This is the rear wall of a hollow column that carries a welding robot on a boom to the front. It fits between two side walls 476 mm apart. From the top of the column's foot plate it rises 2138 mm to the edge of a roof plate, leaning forward by 125 mm over that height. The overhanging robot pulls it lengthwise with up to 20 kN. A cable bundle 44 mm thick, with its plugs, enters 240 mm up and 100 mm off the centre line. Inside, the cables are tied just above two shelves, at 518 and 1368 mm, where a fitter's hand must reach them from behind; bought caps for 175 mm holes close such openings. Forty are made each year.

A flat 12 mm S235 plate, laser-cut and welded in along its edges, closes the box. It is 476 mm wide and 2141 mm long, measured along the lean of 3.3°. Its ends are cut square, so the lower end is shortened by 0.7 mm: the plate then stands on its inner edge, and the weld fills the thin wedge outside.

The cables get a 110 mm hole, which lets the plugs through before the bundle is tied. Two 175 mm hand holes lie on the centre line, 130 mm above the undersides of the shelves, where the ties are made. They take the most metal: 301 of 476 mm remain beside them. There the pull makes 20,000 / (301 x 12) = 5.5 MPa, so no rim or doubler is needed.

Left as the laser cuts them, the holes' rims would be sharp, and could cut the fitter's hand and arm. So both rims of all three holes are chamfered by 0.3 mm at 45° before the plate is welded in.

The part in build123d (millimetres):

```python
"""Column back, laid flat on its outer face: x runs up the lean from the top of the foot plate, y to the right as seen from behind, z into the column."""

import math
from types import SimpleNamespace as Sizes
from build123d import *

CENTRE = [(0, 0)]
COLUMN = Sizes(w=500, t=12, foot_z=382, front=1510, knee=2520, throat=(1190, 3080), nose=-325, nose_z=3100, brow=-65, hood=95, top=3365, crown=1500, shoulder=(2030, 2690), heel=2165,
               bend=25, eye=(2395, 175), side_holes=[(1830, 1940, 50), (1826, 685, 50)], upper_hole=(1666, 2720, 70), back_hole=(-100, 240, 110), head_hole=(0, 560, 150), post=(28, 850), cleaner_hole=(150, 3190, 30), ribs=(900, 1750, 2500), rib=420, roof_hole=210)
EDGE_BREAK = 0.3  # at 45 degrees, on the rims of the holes that a hand meets
LOW = (Align.CENTER, Align.CENTER, Align.MIN)
HERE = Location()


def boss(d, z0, z1, places=CENTRE, on=HERE, mode=Mode.ADD):
    with Locations(*[on * Pos(x, y, min(z0, z1)) for x, y in places]):
        Cylinder(d / 2, abs(z1 - z0), align=LOW, mode=mode)


def bore(d, z0, z1, places=CENTRE, on=HERE):
    boss(d, z0, z1, places, on, Mode.SUBTRACT)


def block(dx, dy, z0, z1, places=CENTRE, on=HERE, radius=0, draft=0, mode=Mode.ADD):
    """A rectangle from z0 to z1, with round corners and with draft that starts at z0."""
    with BuildSketch(Plane(on * Pos(0, 0, z0))) as plan:
        with Locations(*places):
            RectangleRounded(dx, dy, radius) if radius else Rectangle(dx, dy)
    if not draft:
        return extrude(plan.sketch, z1 - z0, mode=mode)
    less = abs(z1 - z0) * math.tan(math.radians(draft))
    with BuildSketch(Plane(on * Pos(0, 0, z1))) as top:
        with Locations(*places):
            RectangleRounded(dx - 2 * less, dy - 2 * less, radius - less)
    loft([plan.sketch, top.sketch], ruled=True, mode=mode)


INSIDE = COLUMN.w - 2 * COLUMN.t
BACK_SPLIT = (COLUMN.heel + (COLUMN.shoulder[0] - COLUMN.heel) * (COLUMN.knee - COLUMN.foot_z) / (COLUMN.shoulder[1] - COLUMN.foot_z), COLUMN.knee)
BACK_LINE = [(COLUMN.heel, COLUMN.foot_z), BACK_SPLIT]
BACK_HOLES = [(z - COLUMN.foot_z + 130, 0) for z in COLUMN.ribs[:2]]  # a hand hole at each hold of the cables

length, (x, up, d) = math.dist(*BACK_LINE), COLUMN.back_hole
heel = COLUMN.t * (COLUMN.heel - BACK_SPLIT[0]) / (COLUMN.knee - COLUMN.foot_z)  # it leans, and stands on its inner edge
with BuildPart() as back:
    block(length - heel, INSIDE, 0, COLUMN.t, [((length + heel) / 2, 0)])
    bore(d, 0, COLUMN.t, [(up, -x)])
    bore(COLUMN.eye[1], 0, COLUMN.t, BACK_HOLES)
    chamfer(back.edges().filter_by(GeomType.CIRCLE), EDGE_BREAK)

result = back.part
```
